This cover closes the back of a model vehicle's cockpit and looks like an engine housing. Positions are back from and above the drive axis. It fits between side frames 110 mm apart, and screws to the rear faces of two cross bars, at 41 back and 2 up, and at 53 back and 58 up, with 2.9 mm tapping screws 34 mm either side of the middle. A strut ends on each side, 60 mm from the middle, at 69 back and 17 up, on a 2.2 mm tapping screw. A dummy tank of about 20 g sits on top, on two 2.9 mm tapping screws 30 mm either side, 103 back. It is 28 mm across, with its axis 109 back and 29 up. A rocker switch needs a 19.2 x 13 mm cut-out facing rearward, and its leads come in from the front. Reversing knocks arrive through the tank, from a 4 kg vehicle at up to 0.55 m/s. We need 100 a year, without mould tools.

The shape is a thin box with many fixings, and there is no mould, so it is sintered in PA12 with 1.6 mm walls. The underside is open, which lets the powder out and a hand in to the switch.

A low deck, 108 mm wide, leaves 1 mm to each frame. A narrower hood, 88 mm wide, rises from it to 89 mm, and the two are one space inside.

Their front walls lie on the rear faces of the two bars. Behind them four bosses, 7 mm across and 9 mm long, take the tapping screws in 2.3 mm holes. Side lugs reach out to 60 mm, so each strut ends on solid nylon.

The switch snaps into the hood's back, and a 24 x 8 mm slot in the deck's front wall passes its leads. The tank's screws go through two 3.2 mm holes from inside. Five louvres, 20 x 2.5 mm, are cut high in each side of the hood.

On its two feet alone, the tank would pass the reversing knocks to the deck's roof, which is too weak for them. At full speed they bring 0.6 J, and to stop that within the 5 mm between tank and hood, a springy roof must push back with 2 x 0.6 / 0.005 = 240 N. This acts 18 mm above the roof, so each foot turns 240 x 18 / 2 = 2160 N mm into it. Shared by strips 20 mm wide before and behind the foot, that is 1080 / (20 x 1.6² / 6) = 127 MPa, and PA12 breaks near 48. So the hood's back has two pads, 10 mm square and 4.8 mm deep, centred 29 up and flush with the hood's sides, and the tank bears on them once it has moved 0.2 mm.

This stop is harder. If the tank flattens by 2 mm in it, the push is 2 x 0.6 / 0.002 = 600 N, or 300 N on each pad. The louvres start above the pads, so each pad has a whole side wall behind it, which is pressed with 300 / (10 x 1.6) = 19 MPa. Between the deck's roof and the upper bar, 47 mm apart, that wall bends to 300 x 18 x 29 / 47 / (1.6 x 37² / 6) = 9 MPa. The tank's middle moves 0.2 + 1 = 1.2 mm, which brings the deck's roof to 127 x 1.2 / 5 = 30 MPa. The 2 mm is an estimate, so the first cover and tank are to be backed into a wall at full speed before the rest are made.

The model, in build123d:

```python
"""Engine cover."""

from build123d import *

PILOT = {1.7: 1.3, 2.2: 1.7, 2.9: 2.3}  # for screws that form their thread in nylon
FRAME_X = 55
FRAME_T = 5
FRAME_OUT = FRAME_X + FRAME_T
BAR = 6
SEAT_HOLE_X = 34
REAR_BARS = [(38, 2), (50, 58)]
STAYS = {"Upper stay": ((40, 81), (64, 49)), "Lower stay": ((64, 41.5), (69, 17))}
COVER_WALL, DECK_HALF, HOOD_HALF, SWITCH_Z, SWITCH_LEADS_Z = 1.6, 54, 44, 60, -7  # the main switch sits in the hood's back
DECK = [(41, -22), (120, -22), (117, 2), (108, 11), (41, 11)]
HOOD = [(53, 5), (90, 5), (90, 74), (80, 89), (53, 89)]
TANK_FOOT = (30, 103)
TANK_PAD, TANK_PAD_Z = (10, 4.8), 29  # square and depth; level with the tank's axis
LOW = (Align.CENTER, Align.CENTER, Align.MIN)


def outline(corners, radius=0):
    """A face through corners (x, y) or (x, y, radius)."""
    with BuildSketch(mode=Mode.PRIVATE) as sketch:
        points = [c[:2] for c in corners]
        area = sum(a[0] * b[1] - a[1] * b[0] for a, b in zip(points, points[1:] + points[:1]))
        Polygon(*(points if area > 0 else points[::-1]), align=None)
        for corner in corners:
            if r := corner[2] if len(corner) > 2 else radius:
                fillet(sketch.vertices().sort_by_distance((*corner[:2], 0))[0], r)
    return sketch.sketch


def holes(places, diameter):
    """Discs for round holes, as a sketch of their own."""
    with BuildSketch(mode=Mode.PRIVATE) as sketch:
        with Locations(*places):
            Circle(diameter / 2)
    return sketch.sketch


def on_side(x):
    """Sketches here take (y, z) and grow toward +x."""
    return Plane.YZ.offset(x)


def on_front(y):
    """Sketches here take (x, z) and grow forward."""
    return Plane.XZ.offset(-y)


def facing(origin, normal, across=(0, 0, 1)):
    return Location(Plane(origin, x_dir=across, z_dir=normal))


with BuildPart() as cover:
    for corners, half in ((DECK, DECK_HALF), (HOOD, HOOD_HALF)):
        with BuildSketch(Plane.YZ):
            add(outline(corners[:2] + [(*c, 4) for c in corners[2:4]] + corners[4:]))
        extrude(amount=half, both=True)
    for corners, half in ((DECK, DECK_HALF), (HOOD, HOOD_HALF)):
        with BuildSketch(Plane.YZ):
            add(outline([(y, z - 5) for y, z in corners[:2]] + corners[2:]))
            offset(amount=-COVER_WALL, kind=Kind.INTERSECTION)
        extrude(amount=half - COVER_WALL, both=True, mode=Mode.SUBTRACT)
    bosses = [facing((s * SEAT_HOLE_X, y + BAR / 2, z), (0, 1, 0)) for s in (1, -1) for y, z in REAR_BARS]
    with Locations(*bosses):
        Cylinder(3.5, 9, align=LOW)
        Cylinder(PILOT[2.9] / 2, 8, align=LOW, mode=Mode.SUBTRACT)
    lug = STAYS["Lower stay"][1]
    for s in (1, -1):
        with BuildSketch(on_side(s * (FRAME_OUT - 4))):
            with Locations((lug[0], lug[1] - 4.5)):
                SlotCenterToCenter(9, 7, rotation=90)
            add(holes([lug], PILOT[2.2]), mode=Mode.SUBTRACT)
        extrude(amount=4, both=True)
    with Locations(*[(s * TANK_FOOT[0], TANK_FOOT[1], DECK[-1][1]) for s in (1, -1)]):
        Cylinder(1.6, 6, mode=Mode.SUBTRACT)
    wide, deep = TANK_PAD
    with Locations(*[(s * (HOOD_HALF - wide / 2), HOOD[1][0] + deep / 2, TANK_PAD_Z) for s in (1, -1)]):
        Box(wide, deep, wide)  # the tank bears on these in a reversing knock
    with Locations((0, HOOD[1][0], SWITCH_Z)):
        Box(19.2, 6, 13, mode=Mode.SUBTRACT)  # cut-out of a 21 x 15 rocker switch
    with BuildSketch(on_front(DECK[0][0] + 3)):
        with Locations((0, SWITCH_LEADS_Z)):
            SlotOverall(24, 8)  # for the switch's leads
    extrude(amount=4, mode=Mode.SUBTRACT)
    with Locations(*[(s * HOOD_HALF, 72, z) for s in (1, -1) for z in range(38, 70, 7)]):
        Box(6, 20, 2.5, mode=Mode.SUBTRACT)  # louvres, above the pads

result = cover.part
```
